- Closes the rear of a sheet-steel channel that covers the connectors on a robot's base.
- Datum: the channel's middle line, and the floor.
- The channel is 2 mm steel, 304 mm wide outside. It spans heights 14 to 211 and is open below; its upper corners have an outside radius of 4 mm.
- Two heavy cables from the control cabinet lie on the floor and rise to sockets centred 54 mm to one side (-54). Two 6 mm air tubes rise to unions at +27.
- The cover is lifted away while all of them stay connected.
- Splashes and hot drops come mostly from above.
- Needed: 300 a year.

A flat plate is enough here. It is 2 mm steel like the channel, so the two weld evenly along their shared edge. The outline follows the channel: 304 mm wide, from 14 to 211 mm high, with 4 mm radii at the upper corners.

The cables decide the rest. A closed hole would trap them, so the opening is an arch cut up from the lower edge, and the plate lifts off over the cables. It runs from -100 to +20 mm across, in line with the heavy cables' sockets; the thin air tubes bend aside to it easily. Its top is 80 mm above the floor, which keeps most of the plate closed against splashes. The arch's upper corners have a 20 mm radius, so no cable is pressed into a sharp corner.

CAD program (CadQuery, mm):

```python
"""Rear box end. With an arch for the cables from the cabinet."""

import cadquery as cq

REAR_HALF = 151
REAR_TOP = 210
SHEET = 2

BOX_HALF, BOX_LOW, BOX_TOP, BOX_END = REAR_HALF + 1, 14, REAR_TOP + 1, 625

corners = [(-BOX_HALF, BOX_LOW), (-100, BOX_LOW), (-100, 80), (20, 80), (20, BOX_LOW), (BOX_HALF, BOX_LOW), (BOX_HALF, BOX_TOP), (-BOX_HALF, BOX_TOP)]

result = (
    cq.Workplane("YZ")
    .workplane(offset=BOX_END - SHEET)
    .polyline(corners)
    .close()
    .extrude(SHEET)
    .edges("|X and >Z")
    .fillet(2 * SHEET)
    .edges("|X")
    .edges(cq.selectors.BoxSelector((BOX_END - SHEET - 1, -101, 79), (BOX_END + 1, 21, 81)))
    .fillet(20)
)
```
